A belt pulls sideways on the end of a drive screw. This part holds a bearing beyond the pulley, so that the screw's journal does not bend. Datum: the screw's axis and the housing's back face, x outward.
- Bearing 696 with seals on both sides (6 x 15 x 5 mm), standing from x −2 to 3; the journal ends at x 3.
- Radial load 100 N, along y.
- The back face has two lands, at z 26.5 to 32 and −26.5 to −32, with M3 threads at y −17.5 and 4.5, z ±29.2.
- The flange must be centred on the journal at assembly, then located for good by two 3 mm pins at y −6.5, z ±29.2.
- A plate in the recess between the lands, its face 0.2 mm below theirs, leaves a 25 mm opening round the axis.
- A cover beginning at y 13 must lift off with this part in place.
- At most 10 mm beyond the back face. Dusty air. 300 a year.

The bearing's seat must be square to the mounting face, so I mill the part from 6061 and bore the seat together with that face.

The plate is 39 x 64 x 6.5 mm and stops at y 13, which leaves the cover free. A hub of 21 mm diameter reaches 2 mm into the opening, with 2 mm of air round it. It puts the bearing's middle only 0.5 mm from the mounting face, so the belt's pull hardly tilts the flange. Two pins share 100 N, about 7 MPa of shear each. Their holes are drawn finished, but must not be made beforehand: once the flange is centred with the belt slack and screwed down, they are drilled 2.8 mm and reamed to 3 mm through flange and housing together.

The seat is 15.03 mm, for a film of retaining compound. Behind it a relief, 12 mm across and 1 mm deep, keeps the journal's end and the inner ring free. The bore stays blind, with a 2.5 mm floor, so no dust enters through it. Fine dust can still creep through the 0.2 mm slit between flange and plate to the bearing's inner side, so the bearing needs its seals.

The screw holes are 3.4 mm, for 0.2 mm of float while centring. Their head bores break through the short edges by 0.4 mm, since the lands lie that far out.

The part in build123d (millimetres):

```python
"""Support flange. Carries the bearing that takes the belt's pull off the screw's journal."""

from build123d import *

LEAD_IN = 0.5  # chamfer at bores, spigots and shaft ends
CLEAR = {2.5: 2.9, 3: 3.4, 4: 4.5}
DOWEL_D = 3
HEAD_BORE, HEAD_DEEP = {3: 6.4, 4: 8}, {3: 3.4, 4: 4.3}
OUTBOARD = (6, 15, 5)  # bearing 696 in the support flange
HOUSING_H = 64
SUPPORT_T, SUPPORT_Y, SUPPORT_HUB, SUPPORT_HUB_L = 6.5, (-26, 13), 21, 2
SUPPORT_SCREWS = [(sum(SUPPORT_Y) / 2 + i * 11, s * 29.2) for i in (-1, 1) for s in (-1, 1)]
SUPPORT_PINS = [(sum(SUPPORT_Y) / 2, z) for _, z in SUPPORT_SCREWS[:2]]  # they pin the flange once it is centred on the journal
DOWN = (Align.CENTER, Align.CENTER, Align.MAX)


def facing(point, way):
    """A place whose Z points along way."""
    return Plane(origin=point, z_dir=way).location


def on_end(x, spots, way=1):
    """Places (y, z) on a face across X that looks along way."""
    return [facing((x, y, z), (way, 0, 0)) for y, z in spots]


def holes(places, d, depth):
    with Locations(*places):
        Cylinder(d / 2, depth, align=DOWN, mode=Mode.SUBTRACT)


def counterbored(places, size, depth):
    holes(places, CLEAR[size], depth)
    holes(places, HEAD_BORE[size], HEAD_DEEP[size])


def outline(points, mode=Mode.ADD):
    area = sum(a[0] * b[1] - b[0] * a[1] for a, b in zip(points, points[1:] + points[:1]))
    Polygon(*(points if area > 0 else points[::-1]), align=None, mode=mode)


def span(u0, u1, v0, v1, mode=Mode.ADD):
    outline([(u0, v0), (u1, v0), (u1, v1), (u0, v1)], mode)


def turned_x(profile, mode=Mode.ADD):
    """Revolves (diameter, x) corners about X."""
    with BuildSketch(Plane.XY) as section:
        outline([(x, d / 2) for d, x in profile])
    revolve(section.sketch, Axis.X, mode=mode)


SUPPORT_BORE = OUTBOARD[1] + 0.03  # room for retaining compound
SUPPORT_SEAT, SUPPORT_RELIEF = OUTBOARD[2] - SUPPORT_HUB_L, (12, 1)

d, hub = SUPPORT_BORE, -SUPPORT_HUB_L
with BuildPart() as support:
    with BuildSketch(Plane.YZ):
        span(*SUPPORT_Y, -HOUSING_H / 2, HOUSING_H / 2)
    extrude(amount=SUPPORT_T)
    turned_x([(0, 0), (SUPPORT_HUB, 0), (SUPPORT_HUB, hub + LEAD_IN), (SUPPORT_HUB - 2 * LEAD_IN, hub), (0, hub)])
    turned_x([(0, hub), (d + 2 * LEAD_IN, hub), (d, hub + LEAD_IN), (d, SUPPORT_SEAT), (SUPPORT_RELIEF[0], SUPPORT_SEAT),
              (SUPPORT_RELIEF[0], SUPPORT_SEAT + SUPPORT_RELIEF[1]), (0, SUPPORT_SEAT + SUPPORT_RELIEF[1])], Mode.SUBTRACT)
    counterbored(on_end(SUPPORT_T, SUPPORT_SCREWS), 3, SUPPORT_T)
    holes(on_end(SUPPORT_T, SUPPORT_PINS), DOWEL_D, SUPPORT_T)

result = support.part
```
